This cover encloses a robot's left drive wheel and holds its swinging arm down in the chassis. Datum: robot centre, X forward, Y left, Z up from the floor.

- Wheel: 70 × 18 mm, centre (−5, 120, 35) when up.
- Arm pivot: X 47.2, Z 35. Journals: 28.1 mm at Y 106 to 108, 6 mm at Y 149 to 151. The chassis has the lower saddles.
- The arm drops 27°. Stop it there at its lever (Y 130.5 to 133.5, 7 mm wide, 27 mm above the pivot), and when up at its case top (Z 52, to Y 146.5).
- Anchor an 8 mm tension spring, 14 N, 81 mm long, at Y 139, Z 62. It is fitted last, from above.
- Switch: 2 mm holes at X 27.5, Y 117.25 and 123.75, Z 60.5.
- Chassis bosses: 6.3 mm, Z 26, at (−12, 155), (30, 155), (−48.5, 143), (69.5, 110).
- Also to clear: a cliff sensor, 22 × 9 mm, centred on X 73.5, Y 137.5 with its long side square to the radius, top Z 38; a 6.2 mm chassis boss, Z 21, at X -38, Y 150; the arm case's round front end, 30.4 mm about the pivot up to Y 132.5, then 25 mm up to Y 146.5; and the raised arm's 5.4 mm screw boss, centre X 23.2, Z 53.4.
- Ceiling: Z 75.8, but Z 74.8 under the lid's recess (behind X 17, inboard of Y 138).
- Worst wheel load 37 N; hair and damp.
- 400,000 yearly.

One moulded box can do five jobs here: cover, upper bearing halves, both stops, spring anchor and switch mount. I make it in PC-ABS, which is tough enough for the arm's knocks, with 2 mm walls and 0.6° draft.

The roof is at Z 74.3, with its inside 2.3 mm above the raised tyre. Arches in the two side walls straddle the journals and close the chassis saddles. They are open at the bottom, so the box drops straight over the fitted arm and the core forms them without slides.

Ribs from the roof stop the arm at both ends of its swing. The rib that ends the drop reaches down to Z 57, and the lever meets it at Z 59. It clears a screw boss of the raised arm, whose top is at Z 56.1, by 0.9 mm; a rib down to Z 56 would bite 0.07 mm into that boss. A 4 mm bar between two cheeks holds the spring's hook at X −38. Above it, a 9.6 mm slot in the roof lets the spring in after the box is screwed down.

Four hollow feet fit over the chassis bosses and locate the box. Two moulded pins locate the switch. They are 1.94 mm, loose in its 2 mm holes, so it is glued on.

Three openings would let hair and damp into the robot: the roof slot, the 4.6 × 8 mm roof hole for the switch's lead, right over the tyre, and the front corner round the cliff sensor, up to Z 51. The sensor meets the front wall at Y 136.4, so that corner's notch starts at Y 134; from Y 118 it would leave 16 mm more of the wall open. The corner itself must stay notched, as the arm's round end reaches X 59.7 there, past the wall's line. Close what is left round and above the sensor with soft closed-cell foam, cut to stay 1 mm clear of the arm. Tape over the slot once the spring is in, and over the hole, close round the lead, once the switch is plugged in. Polyester tape of 0.1 mm fits the 0.5 mm under the lid's recess.

The part in build123d (millimetres):

```python
"""Left wheel housing."""

import math
from build123d import *

WALL = 2
DRAFT = 0.6
SCREW = 2.9
BOSS = 8  # height of a floor boss
FLOOR = 18
MODULE = 0.6
PINION = 12
GEAR = 46
STAGE = MODULE * (PINION + GEAR) / 2
TYRE_D = 70
AXLE_X = -5
ARM_L = 3 * STAGE
ARM_DROP = 27
PIVOT = (AXLE_X + ARM_L, TYRE_D / 2)
SPRING_Y, SPRING_Z, SPRING_POST = 139, 62, -38
WELL_X, WELL_Y, WELL_TOP = (-45, 66), (106, 151), 74.3
WELL_FEET = [(-12, 155), (30, 155), (-48.5, 143), (69.5, 110)]
SPRING_LEVER = SPRING_Z - PIVOT[1]
DROP_SWITCH, DROP_SWITCH_Z = (34.5, 120.5), 60.5  # the arm presses it in the last 3 mm of the wheel's drop
SWITCH_HOLES = [(7, -3.25), (7, 3.25)]
BIN_Z = (21, 72)


def poly(*corners):
    """An outline through corners (x, y) or (x, y, radius)."""
    points, runs = [Vector(c[:2]) for c in corners], []
    for k, corner in enumerate(corners):
        here = points[k]
        if len(corner) < 3 or not corner[2]:
            runs.append([here])
            continue
        back, on = (points[k - 1] - here).normalized(), (points[(k + 1) % len(points)] - here).normalized()
        half = math.radians(back.get_angle(on)) / 2
        reach = corner[2] / math.tan(half)
        runs.append([here + back * reach, here + (back + on).normalized() * corner[2] * (1 / math.sin(half) - 1), here + on * reach])
    edges = []
    for run, following in zip(runs, runs[1:] + runs[:1]):
        if len(run) == 3:
            edges.append(Edge.make_three_point_arc(*run))
        if (following[0] - run[-1]).length > 1e-6:
            edges.append(Edge.make_line(run[-1], following[0]))
    face = Face(Wire(edges))
    return face if face.normal_at().Z > 0 else -face


def rect(x0, x1, y0, y1, r=0):
    return poly((x0, y0, r), (x1, y0, r), (x1, y1, r), (x0, y1, r))


def panel(centre, width, height, r=0, turn=0):
    return Pos(*centre) * Rot(0, 0, turn) * rect(-width / 2, width / 2, -height / 2, height / 2, r)


def disc(centre, d):
    return Pos(*centre) * Face(Wire.make_circle(d / 2))


def discs(centres, d):
    return [disc(c, d) for c in centres]


def drawn(sketch, z0, z1, taper=DRAFT, on=Plane.XY):
    """The sketch extruded from z0 to z1, narrowing on the way by its draft."""
    faces = [f for s in (sketch if isinstance(sketch, list) else [sketch]) for f in s.faces()]
    solids = []
    for face in faces:
        solid = extrude(Pos(0, 0, z0) * face, abs(z1 - z0), (0, 0, z1 - z0), mode=Mode.PRIVATE).solid()
        if taper:
            walls = [f for f in solid.faces() if f.bounding_box(optimal=False).size.Z > abs(z1 - z0) / 2]
            solid = solid.draft(walls, Plane((0, 0, z0), z_dir=(0, 0, z1 - z0)), taper)
        solids.append(on.location * solid)
    return solids


def across(sketch, y0, y1):
    """A sketch of (x, z), extruded from y0 to y1."""
    return drawn(sketch, -y0, -y1, 0, Plane.XZ)


def pad(sketch, z0, z1, taper=DRAFT, on=Plane.XY):
    add(drawn(sketch, z0, z1, taper, on))


def pocket(sketch, z0, z1, taper=DRAFT, on=Plane.XY):
    cut(drawn(sketch, z0, z1, taper, on))


def cut(tools):
    add(tools, mode=Mode.SUBTRACT)


def feet(centres, z0, screw=SCREW):
    """Hollow feet that fit over the bosses of the piece below and locate on them."""
    pad(discs(centres, 2.1 * screw + 4.4), z0, z0 + BOSS + WALL)
    cut(drawn(discs(centres, 2.1 * screw + 0.7), z0, z0 + BOSS) + drawn(discs(centres, screw + 0.3), z0 + BOSS, z0 + BOSS + WALL, 0))


def well_notches():
    """Where the wheel housing straddles the arm's two journals and its round end, the cliff sensor and a boss of the chassis."""
    x, z = PIVOT
    arch = lambda d: poly((x - d / 2 - 0.2, FLOOR - 1), (x + d / 2 + 0.2, FLOOR - 1), (x + d / 2 - 0.1, z + d / 2, d / 2 - 0.15), (x - d / 2 + 0.1, z + d / 2, d / 2 - 0.15))
    return (across(arch(28.3), WELL_Y[0] - 1, WELL_Y[0] + 4) + across(arch(6.3), WELL_Y[1] - 4, WELL_Y[1] + 1)
            + drawn(rect(55, 70, 134, 153), FLOOR - 1, 51) + drawn(rect(-42, -34, 145.5, 153), FLOOR - 1, BIN_Z[0] + 0.5))


def well_body(inset=0.0):
    (x0, x1), (y0, y1) = WELL_X, WELL_Y
    plan = poly((x0 + inset, y0 + inset, 5 - inset), (x1 - inset, y0 + inset, 3 - inset), (x1 - inset, 137 - inset / 3), (55 - inset / 2, y1 - inset), (x0 + inset, y1 - inset, 5 - inset))
    return drawn(plan, FLOOR, WELL_TOP - inset)[0]


def drop_switch_pins():
    return [(DROP_SWITCH[0] - x, DROP_SWITCH[1] + y) for x, y in SWITCH_HOLES]


def spring_slot():
    """The spring is hooked on through this slot in the roof, once the housing is screwed down; tape then closes it."""
    return drawn(rect(WELL_X[0] + 3.2, PIVOT[0] + 6, SPRING_Y - 4.8, SPRING_Y + 4.8), WELL_TOP + 1, SPRING_Z)


roof, reach = WELL_TOP - 1, PIVOT[0] - SPRING_LEVER * math.sin(math.radians(ARM_DROP)) - 3.5
with BuildPart() as housing:
    add(well_body())
    feet(WELL_FEET, FLOOR)
    cut([well_body(WALL), *well_notches()])
    pad(rect(-1, 2, 144.2, 149.2), roof, PIVOT[1] + 17.05)  # upper stop of the arm
    pad(rect(reach - 8, reach + 0.1, 130.5, 133.5), roof, SPRING_Z - 5)  # lower stop, clear of the raised arm's screw boss
    pad([rect(WELL_X[0] + 1.5, SPRING_POST + 5, *sorted((SPRING_Y + s * 4.3, SPRING_Y + s * 7.2))) for s in (1, -1)], roof, SPRING_Z)
    cut(spring_slot())
    add(across(disc((SPRING_POST, SPRING_Z), 4), SPRING_Y - 6.8, SPRING_Y + 6.8))  # the bar for the spring's hook, between two cheeks
    pad(discs(drop_switch_pins(), 4), roof, DROP_SWITCH_Z + 2.9)
    pad(discs(drop_switch_pins(), 1.94), DROP_SWITCH_Z + 3, DROP_SWITCH_Z - 2.5, 0)
    pocket(panel((DROP_SWITCH[0] - 13, DROP_SWITCH[1]), 4.6, 8), WELL_TOP, WELL_TOP - 3, 0)  # for the switch's lead and plug; taped over, close round the lead

result = housing.part
```
